- A raised tube joins two gas lines on a panel by passing over the components between them. Design the part at each end of that bridge; it must connect the tube with both ports below it.
- Datum: centre port on the underside, z up.
- Blocks below: ports at x = 0 and 7.75; tapped M4 holes at x = ±10.9, y = ±10.9, for M4 x 12 screws with 7 mm heads. About 5 mm of thread should engage. A 3 mm key comes from above.
- At each port a metal C-ring in 0.076 mm foil needs a space 1.276 mm high, of which the block's recess, 7.4 mm across, gives 0.6.
- Elbow above: a 6 x 0.8 mm tube end pointing down on the z axis, butt-welded at z = 20. The orbital welder needs 6 mm of straight end.
- Neighbouring bases begin 16.25 mm from the axis.
- Contents: nitrogen, from vacuum to 10 bar, free of lubricant.
- Quantity: 1,200 a year.

Three openings have to meet in one part: two ports in the base and a tube on top. I mill it from a single piece of 316L and electropolish it, so the elbow joint is its only weld.

- **Passages:** the centre port is drilled straight up into the tube bore. A 3 mm hole slants from the side port and meets it 10 mm above the underside. All of them are drilled from open ends, so nothing needs plugging.
- **Boss:** the passages meet above the 7 mm base, so a boss 19 mm across rises to 14 mm round them. It clears the 7 mm screw heads by 2.4 mm.
- **Stub:** from 14 to 20 mm the part is plain 6 mm tube with a 4.4 mm bore. That is the 6 mm the welder asks for, with a wall to match the elbow.
- **Base:** 28.5 mm square, which leaves 2 mm to the next component. At 7 mm thick it lets a 12 mm screw engage by about 5 mm. The 0.6 mm recesses complete the seal space.

The model, in FreeCAD:

```python
"""Riser cap."""

from math import radians, tan
import FreeCAD as App
import Part
from FreeCAD import Vector

BASE, BASE_T, BOLT, PORT, BORE, SEAL_D, SEAL_DEEP = 28.5, 7, 10.9, 7.75, 4.6, 7.4, 0.6
CLEAR_M4 = 4.5
POINT = tan(radians(31))  # a drill's point, per mm of radius
PILOT = 2
VEE_D = 3
CAP_CORNER = 1.2
BOSS_D, BOSS_H, RISER_END = 19, 14, 10
TUBE_D = 6
TUBE_WALL = 0.8
STUB = 6
CUBE = 8
SHORT_LEG = CUBE / 2 + STUB
TUBE_BORE = TUBE_D - 2 * TUBE_WALL
BRIDGE_Z = 30
TWIN_H = 25
CORNERS = [(u, v) for u in (-1, 1) for v in (-1, 1)]
SINGLE = dict(ports=(0, PORT), screws=[(u * BOLT, v * BOLT) for u, v in CORNERS])


def drilled(shape, at, along, d, depth):
    at, along = Vector(*at), Vector(*along)
    shape = shape.cut(Part.makeCylinder(d / 2, depth, at, along))
    return shape.cut(Part.makeCone(d / 2, 0, d / 2 * POINT, at + along * depth, along))


def slant(start, end):
    """A slanted hole between two points (x, z): at, along, d, depth."""
    way = Vector(end[0] - start[0], 0, end[1] - start[1])
    return (start[0], 0, start[1]), tuple(way / way.Length), VEE_D, way.Length + 0.3


def cap_passage():
    return slant((PORT, SEAL_DEEP), (0, RISER_END))


def base_holes(shape, ports, screws):
    """Screw holes and seal recesses of a component."""
    for x, y in screws:
        shape = shape.cut(Part.makeCylinder(CLEAR_M4 / 2, TWIN_H, Vector(x, y, 0)))
    for x in ports:
        shape = shape.cut(Part.makeCylinder(SEAL_D / 2, SEAL_DEEP, Vector(x, 0, 0)))
    return shape


def make_jumper_cap():
    """The base and boss, with the screw holes, both ports and the slanted hole that joins them."""
    base = Part.makeBox(BASE, BASE, BASE_T, Vector(-BASE / 2, -BASE / 2, 0))
    base = base.makeChamfer(CAP_CORNER, [e for e in base.Edges if e.BoundBox.ZLength > BASE_T / 2])
    boss = Part.makeCylinder(BOSS_D / 2, BOSS_H)
    boss = boss.makeChamfer(1, [e for e in boss.Edges if e.CenterOfMass.z > BOSS_H - 0.01])
    cap = base.fuse(boss).removeSplitter()
    cap = base_holes(cap, **SINGLE)
    cap = drilled(cap, (0, 0, 0), (0, 0, 1), BORE, RISER_END + 1)
    cap = drilled(cap, (PORT, 0, 0), (0, 0, 1), BORE, PILOT)
    return drilled(cap, *cap_passage())


top = BRIDGE_Z - SHORT_LEG
cap = make_jumper_cap()
cap = cap.fuse(Part.makeCylinder(TUBE_D / 2, top - BOSS_H, Vector(0, 0, BOSS_H)))
cap = drilled(cap, (0, 0, top), (0, 0, -1), TUBE_BORE, top - RISER_END)

result = cap.removeSplitter()
Part.show(result)
```
